- Starboard wing panel between a drone's fuselage and mid span; it also carries a rotor boom with a landing leg.
- Datum, mm: x aft from the nose, y from the centreline, z up from the ground.
- Root face y 125, chord x 470–728; outer face y 480, chord x 512–734. 12 % aerofoil.
- Sliding joiners: 20 diameter to y 467 at x 565, z 223.5; 12 to y 397 at x 650, z 215.5.
- Bonded: torque tube 22 diameter round the large joiner to y 365; outer spar 12 from y 363 at x 605, z 222.5.
- At the root: lug flange 36 × 10 × 4 at x 520, z 223.5; 5 mm pin at x 676, z 210.5; connector at x 609, z 218.5.
- Boom bushes, 20 flange, 9 body, at y 350: x 530, z 209.5; x 670, z 205.2.
- Leads drop into the boom's trough, 96 × 17, centred on x 600, y 350.
- Outer wing panel, bonded on at y 480: 9.4 hole for a locating peg at x 640, z 219.
- Landing: 236 N up at x 422.5, y 350.
- −10 to 40 °C. 60 a year.

A landing foot 142.5 mm ahead of the main joiner twists this panel with 34 N m. The bonded torque tube carries that to the root. The panel has to hold the tubes and bushes in line and keep the aerofoil's shape.

I sinter it in PA12, because sleeves, ribs and lead ways inside a closed skin would need several moulded pieces. The skin is 1.2 mm thick from the root to y 361, and 0.9 mm beyond. Two 2.5 mm ribs, at y 339 and 361, straddle the boom's bushes. The other ribs are 0.9 mm. An 8 mm thick root rib ties lug, joiners and pin together.

The joiner bores end 3.3 mm beyond the tubes. At −10 °C the panel's nylon shortens by about 345 × 0.0001 × 30 = 1.0 mm, so the wing still closes. Oval windows in the ribs pass the leads and let powder out. Three ports from below feed glue to the torque tube.

The model, in CadQuery:

```python
"""Inner wing right."""

import math
import cadquery as cq

SKIN = 0.9
RIB = 0.9
PLAY = 0.2  # a side, in printed sockets and sleeves
EDGE = 0.9  # thickness of trailing edges
WING_FOIL = (0.12, 0.04, EDGE)  # thickness, camber, trailing edge
WING = [(125, 470, 728, 220, 201), (832, 554, 740, 220, 208)]
ROOT_Y = WING[0][0]
PANEL_Y = 480
BOOM_Y = 350
BOOM_HALF_WIDTH = 16
SIDES = (-1, 1)


def between(rows, at):
    """The row at that station, on a straight line through two rows."""
    a, b = rows
    t = (at - a[0]) / (b[0] - a[0])
    return tuple(p + (q - p) * t for p, q in zip(a, b))


def steps(a, b, count):
    return [a + (b - a) * k / (count - 1) for k in range(count)]


def block(x0, x1, y0, y1, z0, z1):
    return cq.Workplane("XY", origin=(x0, y0, z0)).box(x1 - x0, y1 - y0, z1 - z0, centered=False)


def rod(x, z, d, y0, y1):
    """A cylinder along the span."""
    return cq.Workplane("XZ", origin=(x, y0, z)).circle(d / 2).extrude(y0 - y1)


def post(d, z0, z1, x, y):
    return cq.Workplane("XY", origin=(x, y, z0)).circle(d / 2).extrude(z1 - z0)


def bore(x, y, z, d, depth, lead=0.5, way=-1):
    """A hole along the span from a face that looks way along y, with a lead-in."""
    outline = [(0, 0.5), (d / 2 + lead, 0.5), (d / 2 + lead, 0), (d / 2, -lead), (d / 2, -depth), (0, -depth)]
    return (
        cq.Workplane("XY", origin=(x, y, z))
        .polyline([(r, way * h) for r, h in outline])
        .close()
        .revolve(360, (0, 0, 0), (0, 1, 0))
    )


def closed(points):
    """An aerofoil's outline: one curve round the nose and a straight trailing edge."""
    curve = cq.Edge.makeSpline(points, parameters=list(range(len(points))))
    return cq.Wire.assembleEdges([curve, cq.Edge.makeLine(points[-1], points[0])])


def foil_at(row, foil, u, side=0, inset=0.0):
    """The point at u of the chord on a section's upper face (side 1), lower face (-1) or camber line (0)."""
    (y, x0, x1, z0, z1), (thick, camber, edge) = row, foil

    def point(s):
        v = s * s
        half = 5 * thick * (0.2969 * abs(s) - 0.126 * v - 0.3516 * v ** 2 + 0.2843 * v ** 3 - 0.1036 * v ** 4) * (x1 - x0) + edge / 2 * v
        arch = camber * ((0.8 * v - v * v) / 0.16 if v < 0.4 else (0.2 + 0.8 * v - v * v) / 0.36) * (x1 - x0)
        return cq.Vector(x0 + (x1 - x0) * v, y, z0 + (z1 - z0) * v + arch + math.copysign(half, s) * abs(side))

    s = math.sqrt(u) * (side or 1)
    if not inset:
        return point(s)
    along = (point(s + 1e-4) - point(s - 1e-4)).normalized()
    return point(s) + cq.Vector(along.z, 0, -along.x) * inset


def chord_parts(last=1.0):
    """(u, side) from the upper trailing edge round the nose to the lower one."""
    return [(last * (1 - math.cos(k / 14 * math.pi * 0.75)) / (1 - math.cos(math.pi * 0.75)), 1 if k >= 0 else -1) for k in range(14, -15, -1)]


def foil_points(row, foil, inset=0.0, last=1.0):
    return [foil_at(row, foil, u, side, inset) for u, side in chord_parts(last)]


def panel(rows, foil, y0, y1, inset=0.0, last=1.0):
    """A lifting surface between two span stations; with inset, the room inside it."""
    sections = [closed(foil_points(between(rows, y), foil, inset, last)) for y in (y0, y1)]
    return cq.Workplane(obj=cq.Solid.makeLoft(sections, True))


GLUE_PORT = 2
MAIN_JOINER, REAR_JOINER, OUTER_SPAR = (565, 223.5, 20, 470), (650, 215.5, 12, 400), (605, 222.5, 12, 856)  # x, z, diameter, outer end
SPAR_START = BOOM_Y + 13
TORQUE_TUBE = (*MAIN_JOINER[:2], 22, BOOM_Y + 15)
INNER_SKIN = 1.2
ROOT_RIB = (501, 684, 8)
PIN_X = 676
PIN_Z = 210.5
PIN = (5, 30, 18)
INNER_RIBS = (195, 268, BOOM_Y - 11, BOOM_Y + 11, 420)
LUG_X = 520
LUG_Z = 223.5
LUG_FLANGE = (36, 4)
LUG_H = 10
LUG_PITCH = 25
BOOM_RIB_T = 2.5  # the two wing ribs over each boom take the landing load
ROOT_SHELL = (53, 47, 38.4, 41.2)
SHELL_H = (12.5, 7.9, 10.7)
SHELL_SEAT = 4
SHELL_DEPTH = 15
PLUG_X = 609
PLUG_Z = 218.5
PEG_X, PEG_Z, DROP_X, DROP = 640, 219, 600, (27, 17, 5)  # the peg between the wing panels; where the wires drop into the boom
HARDPOINTS = ((530, 209.5), (670, 205.2))
HARDPOINT_D = 9
HARDPOINT_H = 14
SEAT = (20, 2)


def rounded(length, width, radius, z0, z1, x=0, y=0):
    """A block with round upright corners."""
    return block(x - length / 2, x + length / 2, y - width / 2, y + width / 2, z0, z1).edges("|Z").fillet(radius)


def tube_along(tube, y0, y1, more=0.0):
    x, z, d, _ = tube
    return rod(x, z, d + more, y0, y1)


def slug(x, z, width, high, out, deep):
    """A block centred on (x, z) at the root, from out of the wing to deep inside it."""
    return block(x - width / 2, x + width / 2, ROOT_Y - out, ROOT_Y + deep, z - high / 2, z + high / 2)


def oval_windows(rows, foil, y, windows):
    """Cutters for oval windows, each given by its x, half length and half height."""
    row = between(rows, y)
    cuts = cq.Workplane()
    for x, long, high in windows:
        u = (x - row[1]) / (row[2] - row[1])
        centre, aft = foil_at(row, foil, u), foil_at(row, foil, u + 0.01) - foil_at(row, foil, u - 0.01)
        plane = cq.Plane(centre - cq.Vector(0, 3, 0), aft, cq.Vector(0, 1, 0))
        cuts = cuts.add(cq.Workplane(plane).ellipse(long, high).extrude(6))
    return cuts


def rib(rows, foil, y, windows, thick=RIB):
    """A rib with oval windows."""
    row = between(rows, y)
    plain = block(row[1] - 5, row[2] + 5, y - thick / 2, y + thick / 2, row[3] - 30, row[3] + 30)
    return plain.cut(oval_windows(rows, foil, y, windows))


def over_boom(y):
    return abs(y - BOOM_Y) < BOOM_HALF_WIDTH


def inner_windows(y):
    nose = between(WING, y)[1]
    middle = [(PLUG_X, 27, 8)] if y < BOOM_Y else [(587, 7, 6), (628, 11, 6)]
    front = [(nose + 14, 3, 3), (545, 3, 3)] if over_boom(y) else [((nose + 555) / 2, (555 - nose) / 2 - 6, 6)]
    return [*front, *middle, (694, 12, 2.3)]


def inner_room():
    """The hollow of the wing, less its ribs, sleeves and bosses."""
    (front, _), (rear, _), tube_x, tube_end = *HARDPOINTS, TORQUE_TUBE[0], TORQUE_TUBE[3]
    room = panel(WING, WING_FOIL, ROOT_Y + 1.8, BOOM_Y + 11.5, INNER_SKIN, 0.93).union(
        panel(WING, WING_FOIL, BOOM_Y + 11, PANEL_Y - 1.2, SKIN, 0.95)
    )
    for y in INNER_RIBS:
        room = room.cut(rib(WING, WING_FOIL, y, inner_windows(y), BOOM_RIB_T if over_boom(y) else RIB))

    for tube, y0, y1, web in (
        (TORQUE_TUBE, ROOT_Y, tube_end + 2, 7),
        (MAIN_JOINER, tube_end, MAIN_JOINER[3] + 2, 2),
        (REAR_JOINER, ROOT_Y, REAR_JOINER[3] + 2, 6),
        (OUTER_SPAR, SPAR_START - 2, PANEL_Y, 1),
    ):
        room = room.cut(tube_along(tube, y0, y1, 2 * (PLAY + RIB)))
        room = room.cut(block(tube[0] - web / 2, tube[0] + web / 2, y0, y1, 190, 250))

    for x, z in HARDPOINTS:
        room = room.cut(post(HARDPOINT_D + 3.6, 190, 250, x, BOOM_Y))
        room = room.cut(post(SEAT[0] + 3.6, 190, z + SEAT[1] + 2.5, x, BOOM_Y))

    return (
        room
        .cut(block(front - 1.5, front + 1.5, BOOM_Y - 11, BOOM_Y + 11, 190, 250))
        .cut(block(REAR_JOINER[0], rear + 1.5, BOOM_Y - 11, BOOM_Y + 11, 190, 250))
        .cut(block(*ROOT_RIB[:2], ROOT_Y, ROOT_Y + ROOT_RIB[2], 190, 250))
        .cut(block(tube_x, OUTER_SPAR[0], MAIN_JOINER[3] - 4, MAIN_JOINER[3], 190, 250))
        .cut(slug(LUG_X, LUG_Z, LUG_FLANGE[0] + 3, 14, 0, 11))
        .cut(slug(PLUG_X, PLUG_Z, ROOT_SHELL[0] + 4, 16.5, 0, 12.5))
        .cut(block(PIN_X - 5, PIN_X + 5, ROOT_Y, ROOT_Y + PIN[2] + 1.5, 190, 250))
    )


def inner_wing():
    """Root to mid span: torque tube and joiner sleeves, boom hardpoints, root lug, incidence pin and plug."""
    tube_x, tube_end = TORQUE_TUBE[0], TORQUE_TUBE[3]
    wing = (
        panel(WING, WING_FOIL, ROOT_Y, PANEL_Y)
        .cut(inner_room())
        .union(rod(PEG_X, PEG_Z, 9, PANEL_Y - 0.5, PANEL_Y + 4))
    )

    for (x, z, d, end), spare in ((TORQUE_TUBE, 0), (MAIN_JOINER, 0.3), (REAR_JOINER, 0.3)):
        wing = wing.cut(bore(x, ROOT_Y, z, d + 2 * PLAY, end + spare - ROOT_Y, 0.6))
    for tube in (MAIN_JOINER, REAR_JOINER):
        wing = wing.cut(tube_along(tube, tube[3], tube[3] + 2.5, -4))
    for y in steps(ROOT_Y + 15, tube_end - 15, 3):
        wing = wing.cut(post(GLUE_PORT, 190, TORQUE_TUBE[1], tube_x, y))

    wing = (
        wing
        .cut(bore(OUTER_SPAR[0], PANEL_Y, OUTER_SPAR[1], OUTER_SPAR[2] + 2 * PLAY, PANEL_Y - SPAR_START, way=1))
        .cut(tube_along(OUTER_SPAR, SPAR_START - 4, SPAR_START, -4))
        .cut(rod(PEG_X, PEG_Z, 6.5, PANEL_Y - 3, PANEL_Y + 5))
        .cut(rounded(*DROP, 195, 218, DROP_X, BOOM_Y))
        .cut(bore(PIN_X, ROOT_Y, PIN_Z, PIN[0] + 2 * PLAY, PIN[2]))
        .cut(oval_windows(WING, WING_FOIL, ROOT_Y, [(488, 7, 4), (696, 9, 2.2)]))
        .cut(oval_windows(WING, WING_FOIL, PANEL_Y, [(535, 12, 5), (585, 6, 6), (686, 14, 3.2)]))
    )

    for x, z in HARDPOINTS:
        wing = wing.cut(post(HARDPOINT_D + 2 * PLAY, 190, z + HARDPOINT_H, x, BOOM_Y))
        wing = wing.cut(post(SEAT[0] + 2 * PLAY, 190, z + SEAT[1], x, BOOM_Y))

    # Room for the root lug and for the wing's plug, which is screwed tight
    flange, pitch, _, body = ROOT_SHELL
    wing = (
        wing
        .cut(slug(LUG_X, LUG_Z, LUG_FLANGE[0] + 0.4, LUG_H + 0.4, 1, LUG_FLANGE[1]))
        .cut(slug(PLUG_X, PLUG_Z, body + 2 * PLAY, SHELL_H[2] + 2 * PLAY, 1, SHELL_DEPTH + 1))
        .cut(slug(PLUG_X, PLUG_Z, flange + 2 * PLAY, SHELL_H[0] + 2 * PLAY, 1, SHELL_SEAT))
    )
    for s in SIDES:
        wing = wing.cut(rod(PLUG_X + s * pitch / 2, PLUG_Z, 1.7, ROOT_Y, ROOT_Y + 11.3))
        # For a heat-set insert, with room for the screw's tip
        seat = ROOT_Y + LUG_FLANGE[1]
        wing = wing.cut(rod(LUG_X + s * LUG_PITCH / 2, LUG_Z, 3 + 1, seat - 0.2, seat + 4 + 1.5))
    return wing


result = inner_wing()
```
